Two heavy cables from a control cabinet plug into the back of a welding robot's base. This part closes the base there and carries both sockets. Sizes in mm; y from the robot's middle plane, z from the floor.
- Base: flat rear face, z 10 to 194, y ±120 at the top and, by its draft, ±124 at the bottom; open inside y ±106, z 22 to 182; M5 threads at y ±113, z 24, 102 and 180
- Sockets: two, centred at y ±52, z 82; bodies 34 × 104 pass through, long side upright; flanges 43 × 140, 4.5 thick, lie outside, each with four M4 × 8 screws at ±16 across and ±65 along
- The sockets' screws must be turned from outside, with no nuts to hold behind
- A pull of 200 N on either cable
- Spatter and dust outside
- 600 a year

With no nuts allowed behind, the part itself must hold the M4 threads. That settles the thickness: 4 mm of S235 has room for 4 / 0.7 = 5.7 turns. The M4 × 8 screws reach 8 - 4.5 = 3.5 mm in, which is 5 turns, and end 0.5 mm short of the back. They must not be longer: the lower four, at z 17, lie in front of the base's wall and would hold the plate off it. The pull of 200 N is only 50 N a screw.

A flat plate with two windows is a laser job. The outline is 240 × 184, with 6 mm corners. It has the width of the base's face at the top; at the bottom the casting stands out 4 mm on each side. The windows are 35 × 110, so the socket bodies pass with 0.5 mm each side and 3 mm at each end, and the flanges still cover them all round. Six 5.5 mm holes take the M5 screws to the base.

The eight M4 holes are drilled and tapped in a jig after cutting, then the plate is painted. Both sockets can be screwed on at the bench and the plate fitted as a unit.

The model, in build123d:

```python
"""Connector plate."""

import math
from dataclasses import dataclass
from build123d import *

METRIC = {3: (0.5, 3.4, 5.5, 2.5), 4: (0.7, 4.5, 7, 3), 5: (0.8, 5.5, 8.5, 4), 6: (1, 6.6, 10, 5), 8: (1.25, 9, 13, 6), 10: (1.5, 11, 16, 8), 12: (1.75, 13.5, 18, 10)}
CUT = Mode.SUBTRACT


def box(u0, u1, v0, v1, r=0):
    return [(u0, v0, r), (u1, v0, r), (u1, v1, r), (u0, v1, r)]


def corners(u, v, centre=(0, 0)):
    return [(centre[0] + a * u, centre[1] + b * v) for a, b in ((-1, -1), (1, -1), (1, 1), (-1, 1))]


def point(axis, level, u=0, v=0):
    """The point at that level along the axis; u and v are the other two coordinates in the order x, y, z."""
    return Vector({"X": (level, u, v), "Y": (u, level, v), "Z": (u, v, level)}[axis[-1]])


def toward(way):
    return point(way, -1 if way[0] == "-" else 1) if isinstance(way, str) else Vector(way).normalized()


def spot(way, level, u=0, v=0):
    """The place at that point whose z looks along the way."""
    return Plane(point(way, level, u, v), x_dir=(0, 1, 0) if way[-1] == "X" else (1, 0, 0), z_dir=toward(way)).location


def rounded(points, radii):
    """A closed wire through the points, each corner with its radius."""
    bends = []
    for a, b, c, r in zip(points[-1:] + points[:-1], points, points[1:] + points[:1], radii):
        u, v = (a - b).normalized(), (c - b).normalized()
        half = math.radians(u.get_angle(v)) / 2
        bends.append((b + u * (r / math.tan(half)), b + (u + v).normalized() * (r / math.sin(half) - r), b + v * (r / math.tan(half))) if r else (b, b, b))
    edges = []
    for bend, after, r in zip(bends, bends[1:] + bends[:1], radii):
        if r:
            edges.append(Edge.make_three_point_arc(*bend))
        if (after[0] - bend[2]).length > 1e-6:
            edges.append(Edge.make_line(bend[2], after[0]))
    return Wire(edges)


def sketch(axis, level, outline):
    """A face across the axis from corners (u, v) or (u, v, radius)."""
    return Face(rounded([point(axis, level, *p[:2]) for p in outline], [(*p, 0)[2] for p in outline]))


def half_section(axis, profile, centre=(0, 0)):
    """A face beside the axis from corners (r, level) or (r, level, radius)."""
    return Face(rounded([point(axis, p[1], centre[0] + p[0], centre[1]) for p in profile], [(*p, 0)[2] for p in profile]))


def broken(solid, axis, rims):
    """Rounds the rims of a solid: (level, radius)."""
    for level, r in rims:
        if r:
            solid = solid.fillet(r, [e for e in solid.edges() if abs(e.center().dot(toward(axis)) - level) < 1e-4])
    return solid


def slab(axis, start, end, outline, mode=Mode.ADD, edge=(0, 0)):
    """Extrudes an outline from start to end; edge rounds the rims at the two ends."""
    add(broken(Solid.extrude(sketch(axis, start, outline), point(axis, end - start)), axis, zip((start, end), edge)), mode=mode)


def rods(axis, start, end, d, places=((0, 0),), mode=Mode.ADD):
    add([Solid.make_cylinder(d / 2, abs(end - start), Plane(point(axis, min(start, end), *p), z_dir=toward(axis))) for p in places], mode=mode)


@dataclass
class Holes:
    """Holes from a level down. kind: drill, ream or tap; sunk: (diameter, height) of a counterbore above the level; frame: where a slanted face lies."""
    name: str
    way: str
    level: float
    places: list
    d: float
    depth: float
    kind: str = "drill"
    through: bool = False
    sunk: tuple = None
    pitch: float = None
    frame: Location = None

    def __post_init__(self):
        if self.kind == "tap":
            self.pitch = self.pitch or METRIC[self.d][0]
        self.drill = round(self.d - {"tap": self.pitch, "ream": 0.2, "drill": 0}[self.kind], 2)
        self.drilled = self.depth + (0 if self.through else {"tap": 3 * (self.pitch or 0), "ream": 0.6, "drill": 0}[self.kind])

    def spots(self, above=0):
        return [(self.frame or Location()) * spot(self.way, self.level, *p) * Pos(0, 0, above) for p in self.places]

    def tools(self):
        r, core = self.d / 2, self.drill / 2
        top = [(0, self.sunk[1]), (self.sunk[0] / 2, self.sunk[1]), (self.sunk[0] / 2, 0), (r, 0)] if self.sunk else [(0, 1), (r, 1)]
        wide = self.depth if self.kind == "tap" else self.drilled
        pilot = [(core, level) for level in sorted({-wide, -self.drilled}, reverse=True) if core < r]
        tip = [(0, -self.depth)] if self.through else [*pilot, (0, -self.drilled - core * math.tan(math.radians(31)))]
        tool = spindle([*top, (r, -wide), *tip])
        return [place * tool for place in self.spots()]

    def threads(self):
        return [{"male": False, "d": self.d, "pitch": self.pitch, "from": list(a.position), "to": list(b.position)} for a, b in zip(self.spots(), self.spots(-self.depth))] if self.kind == "tap" else []


def spindle(profile):
    return Solid.revolve(half_section("Z", profile), 360, Axis.Z)


def machine(cuts):
    if cuts:
        add([tool for cut in cuts.values() for tool in cut.tools()], mode=CUT)


def table(*cuts):
    return {cut.name: cut for cut in cuts}


def clear(d):
    return METRIC[d][1]


REAR_X = -322
REAR_Y = 120
REAR_LOW = 10
REAR_TOP = 194
REAR_SCREWS = [(y, z) for y in (-113, 113) for z in (24, 102, 180)]
PLATE_T = 4
PLUGS = [(-52, 82), (52, 82)]
SOCKET_HOLES = (16, 65)
PLUG_SCREWS = [p for plug in PLUGS for p in corners(*SOCKET_HOLES, plug)]
PLATE_OUTLINE = box(-REAR_Y, REAR_Y, REAR_LOW, REAR_TOP, 6)
PLUG_WINDOWS = [box(y - 17.5, y + 17.5, z - 55, z + 55, 3) for y, z in PLUGS]
PLATE_CUTS = table(Holes("plug threads", "-X", REAR_X - PLATE_T, PLUG_SCREWS, 4, PLATE_T, "tap", True))

with BuildPart() as plate:
    slab("X", REAR_X - PLATE_T, REAR_X, PLATE_OUTLINE)
    for window in PLUG_WINDOWS:
        slab("X", REAR_X - PLATE_T, REAR_X, window, CUT)
    rods("X", REAR_X - PLATE_T, REAR_X, clear(5), REAR_SCREWS, CUT)
    machine(PLATE_CUTS)

result = plate.part
```
